The upper body of a waitress-shaped robot: a hollow cover, from waist to neck, over a steel skeleton that carries the arms and head.

Datum: the waist plane, on the figure's axis; y is backward.
- Skirt below: an oval top, 222 × 173 mm, with a round spigot 128 mm across and 14 mm high. Damp lifts it by up to 9 mm. M4 screws come up at x = ±88, y = 0 and x = ±72, y = ±40.
- Arms: flat shells at x = ±151.5. Steel beams, 50 mm wide and 25 mm high, pass out to them at y = 10, 315 mm up.
- Neck: a collar 75.5 mm across drops in and rests 426 mm up. Its 5.5 mm rib, 38 mm behind the axis, stops it turning.
- The head's 110 mm opening surrounds the top 12 mm, at the front 16 mm.

It bears only its own weight and guests' hands. Damp air, daily wiping, painted. 150 a year.

A closed, curved body at 150 a year suits rotomoulding: one hollow piece from a simple mould. PA6 takes paint. The wall is an even 4 mm; the waist's edge is rounded and the neck's bevelled.

PA6 swells by up to 1% in damp air, and the clearances allow for it. The shoulders are cut flat at 148.5 mm, 3 mm from the arms, where growth takes 1.5 mm. The 70 mm shoulder holes can rise by about 13 mm before they meet the beams, while the shoulder may rise by 12 mm, 9 of them with the skirt.

The waist hole is 130 mm, which centres the torso on the spigot with 1 mm of play. Six 5 mm holes take threaded inserts, so the screws stay hidden below.

The neck hole is 76 mm, with a 6 mm notch at the back for the collar's rib. The neck, about 98 mm across, stays clear inside the head.

The part in build123d (millimetres):

```python
"""Torso. Heights count from the floor, so the waist plane lies at z = 910."""

import math
from functools import cache
from build123d import *

SIDES = (1, -1)  # the robot's left, then its right
WALL = 4
WAIST_Z = 910
NECK_TOP = 1336
SHELL_EDGE = 7
NECK_BEVEL = 6
TORSO = [(WAIST_Z, 113, 89, 88, 2.5), (955, 116, 90, 86, 2.5), (1010, 119, 96, 85, 2.5), (1060, 129, 116, 88, 2.6), (1110, 142, 136, 94, 2.7),
         (1150, 151, 139, 98, 2.8), (1200, 160, 118, 100, 2.8), (1245, 163, 88, 92, 2.8), (1272, 159, 68, 78, 2.7), (1286, 135, 57, 66, 2.5),
         (1294, 95, 52, 58, 2.2), (1303, 60, 50, 52, 2), (1316, 49, 48, 49, 2), (1330, 48, 48, 48, 2), (1360, 48, 48, 48, 2)]
SHOULDER_X = 148.5
NECK_HOLE = 76
SHOULDER_HOLE = 70
SPIGOT, SPIGOT_PLAY = (128, 14), 1  # on top of the skirt, centres the torso
WAIST_SCREWS = [(88, 0), (72, 40), (-72, 40), (-88, 0), (-72, -40), (72, -40)]
ARM_Y = 10
SHOULDER_Z = 1225
NECK_NOTCH = 6
INSERT = (4, 5, 4)  # thread, hole, length
DOWN = (Align.CENTER, Align.CENTER, Align.MAX)
X = Vector(1, 0, 0)
Z = Vector(0, 0, 1)


def facing(at, way):
    """A place at a point, its z axis pointing that way."""
    return Plane(at, z_dir=way).location


def bore(d, depth, *places):
    """Holes that go down from each place."""
    with Locations(*places):
        Cylinder(d / 2, depth, align=DOWN, mode=Mode.SUBTRACT)


def outline(*points):
    with BuildSketch() as sketch:
        Polygon(*points, align=None)
    return sketch.sketch


def blend(rows, count):
    """Rows at even steps, on curves that pass through the given ones and never overshoot them."""
    steps = [math.dist(a[:-1], b[:-1]) for a, b in zip(rows, rows[1:])]
    rates = [[(v - u) / h for u, v in zip(a, b)] for a, b, h in zip(rows, rows[1:], steps)]
    slopes = [rates[0], *([2 * p * q / (p + q) if p * q > 0 else 0 for p, q in zip(a, b)] for a, b in zip(rates, rates[1:])), rates[-1]]
    out = []
    for i in range(count):
        s, k = i * sum(steps) / (count - 1), 0
        while k < len(steps) - 1 and s > steps[k]:
            s, k = s - steps[k], k + 1
        t, h = s / steps[k], steps[k]
        out.append([(1 + 2 * t) * (1 - t) ** 2 * a + t * (1 - t) ** 2 * h * p + t * t * (3 - 2 * t) * b + t * t * (t - 1) * h * q
                    for a, b, p, q in zip(rows[k], rows[k + 1], slopes[k], slopes[k + 1])])
    return out


def oval(half, front, back, fullness, count):
    """Points round an oval: a fullness of 2 is an ellipse, 4 a rounded square."""
    for k in range(count):
        c, s = math.cos(t := math.tau * (k / count + 0.25)), math.sin(t)
        r = (abs(c) ** fullness + abs(s) ** fullness) ** (-1 / fullness)
        yield half * r * c, (back if s > 0 else front) * r * s


def skin(rings, depth):
    """The smooth solid that lies a depth inside rings of points; its two ends are flat."""
    wires, count = [], len(rings[0])
    for i, ring in enumerate(rings):
        rise = [b - a for a, b in zip(rings[max(i - 1, 0)], rings[min(i + 1, len(rings) - 1)])]
        points = [p - (ring[(k + 1) % count] - ring[k - 1]).cross(rise[k]).normalized() * depth for k, p in enumerate(ring)]
        if i in (0, len(rings) - 1):
            up = (ring[count // 4] - ring[0]).cross(ring[count // 2] - ring[0]).normalized()
            level = sum(p.dot(up) for p in points) / count
            points = [p - r * ((p.dot(up) - level) / r.dot(up)) for p, r in zip(points, rise)]
        wires.append(Wire([Edge.make_spline(points, periodic=True, parameters=list(range(count + 1)))]))
    return Solid.make_loft(wires)


def trunk(rows, depth, count, lean=0.0):
    return skin([[Vector(x, y + lean * (rows[-1][0] - z), z) for x, y in oval(*size, 32)] for z, *size in blend(rows, count)], depth)


def closed(form, z0, z1, depth, radii, half=400):
    """A rotomoulded body between two flat ends, or its room; radii round the lower edge, then the upper."""
    form = form.intersect(Solid.make_box(2 * (half - depth), 1000, z1 - z0 - 2 * depth, Plane((depth - half, -500, z0 + depth)))).solid()
    for end, radius in zip((0, -1), radii):
        form = form.fillet(radius - depth, form.faces().filter_by(Plane.XY).sort_by(Axis.Z)[end].edges())
    return form


def torso_holes():
    return [(SPIGOT[0] + 2 * SPIGOT_PLAY, 8, [facing((0, 0, WAIST_Z), -Z)]),
            (INSERT[1], 8, [facing((*p, WAIST_Z), -Z) for p in WAIST_SCREWS]),
            (SHOULDER_HOLE, 8, [facing((s * SHOULDER_X, ARM_Y, SHOULDER_Z), s * X) for s in SIDES]),
            (NECK_NOTCH, 8, [Pos(0, NECK_HOLE / 2, NECK_TOP)]),
            (NECK_HOLE, 8, [Pos(0, 0, NECK_TOP)])]


@cache
def torso_form(depth):
    r, reach = TORSO[-1][1] - NECK_BEVEL - depth * math.sqrt(2), 2.5 * NECK_BEVEL
    with BuildPart() as form:
        add(closed(trunk(TORSO, depth, 56), WAIST_Z, NECK_TOP, depth, (SHELL_EDGE,), SHOULDER_X))
        revolve(Plane.XZ * outline((r - 1, NECK_TOP + 1), (r + reach, NECK_TOP - reach), (r + reach, NECK_TOP + 1)), Axis.Z, mode=Mode.SUBTRACT)
    return form.part


form = torso_form
wall = WALL
holes = torso_holes()

with BuildPart() as part:
    add(form(0))
    add(form(wall), mode=Mode.SUBTRACT)
    for d, depth, mouths in holes:
        bore(d, depth + 1, *(m * Pos(0, 0, 1) for m in mouths))

result = part.part
```
